- Carries one front corner of a granite machine base whenever its air springs are vented, and during transport.
- Datum: the top of an aluminium bed plate, with an M8 thread on the post's axis.
- Above: an aluminium cap, 24 mm square, whose underside must stand 60 mm over the datum. The cap's M8 screw runs down the axis into the bed.
- Load: 2.5 kN straight down; reckon 5 kN for knocks in transport.
- Room: the bed's edge is 25 mm from the axis.
- Clean room air; wiped with isopropanol.
- Needed: 24 a year.

This is a column in pure compression with a screw through it, so a turned tube does the job. Its length is the 60 mm between bed and cap. The bore is 9 mm, which clears the M8 screw.

I choose 22 mm outside, just under the cap's 24 mm, so that the cap covers the whole end. With 0.5 mm chamfers the end face is 283 mm². The 5 kN knock gives 18 MPa there, and a screw preload of 15 kN adds 53 MPa. The aluminium on both sides bears that as well as the post does.

Stainless 304 needs no coating that could flake in a clean room or suffer from the wiping. Bar stock and one lathe set-up suit two dozen a year.

The model, in CadQuery:

```python
"""Rest post."""

import cadquery as cq

REST_D = 22
REST_H = 60
CLEARANCE = {3: 3.4, 4: 4.5, 5: 5.5, 6: 6.6, 8: 9, 10: 11, 12: 13.5}

outside = REST_D
inside = CLEARANCE[8]
length = REST_H

result = (
    cq.Workplane("XY")
    .circle(outside / 2)
    .extrude(length)
    .faces("<Z or >Z")
    .edges()
    .chamfer(0.5)
    .faces(">Z")
    .workplane()
    .hole(inside)
)
```
